Needed: 1000 a year of a spacer that sets how far the cover of an oil tank is drawn down on its rubber seal, along each short side.

- Datum: the line of the cover bolts, outward positive. Five M10 bolts stand at 0, ±100 and ±200 along it.
- The flat rim below runs from -35 to +15.
- The seal is a rubber cord 10 wide and 8 high, with its outer face at -14. It must end up squeezed by a quarter, and needs 2 beside it to bulge.
- Similar spacers on the long sides have their inner edges at ±288 along the line.
- Each bolt clamps with up to 25 kN through a washer 20 across.
- It lies outside the seal, where damp can reach.

Thickness is the function here: 8 less a quarter is 6, so 6 mm flat bar in S235, used as rolled. It is sawn to 576, which just fills the space between the side spacers, then drilled, welded to the rim and painted with it.

A width of 25 puts the inner edge at -12, which leaves the seal its 2, and the outer edge at +13, inside the rim. The 20 washer's force then lands wholly on the bar, with 2 to spare inside and 3 outside. Under it, 25 kN on 201 mm² is 124 MPa, so the bar doesn't yield and the squeeze stays as set.

The five holes are 12 for M10 bolts. That play lets cover, bar and welded rim line up.

CAD program (CadQuery, mm):

```python
"""End stop bar, centred on the origin: x runs along the bolt line, which lies at y = -0.5, and +y is outward."""

import cadquery as cq

BOLTS_X, BOLT_PITCH_X = 13, 90
BOLTS_Y, BOLT_PITCH_Y = 7, 100
BOLT_HOLE = 12
STOP_T, STOP_W, STOP_EDGE = 6, 25, 12  # the bolts clamp the stop bars, which leave the gasket a quarter squeezed
BOLT_X, BOLT_Y = BOLT_PITCH_X * (BOLTS_X - 1) / 2, BOLT_PITCH_Y * (BOLTS_Y - 1) / 2
STOP_X, STOP_Y = (bolts - STOP_EDGE + STOP_W / 2 for bolts in (BOLT_X, BOLT_Y))
COVER_BOLTS = [(BOLT_PITCH_X * i - BOLT_X, BOLT_PITCH_Y * j - BOLT_Y) for i in range(BOLTS_X) for j in range(BOLTS_Y) if i in (0, BOLTS_X - 1) or j in (0, BOLTS_Y - 1)]


def flat(length, width, thickness, holes=()):
    """A bar or board on z = 0, with holes (x, y, d)."""
    part = cq.Workplane("XY").rect(length, width)
    for x, y, d in holes:
        part = part.moveTo(x, y).circle(d / 2)
    return part.extrude(thickness)


length = 2 * STOP_Y - STOP_W
middle = STOP_X
width = STOP_W
thickness = STOP_T

result = flat(length, width, thickness, [(y, x - middle, BOLT_HOLE) for x, y in COVER_BOLTS if x == BOLT_X and abs(y) < BOLT_Y])
```
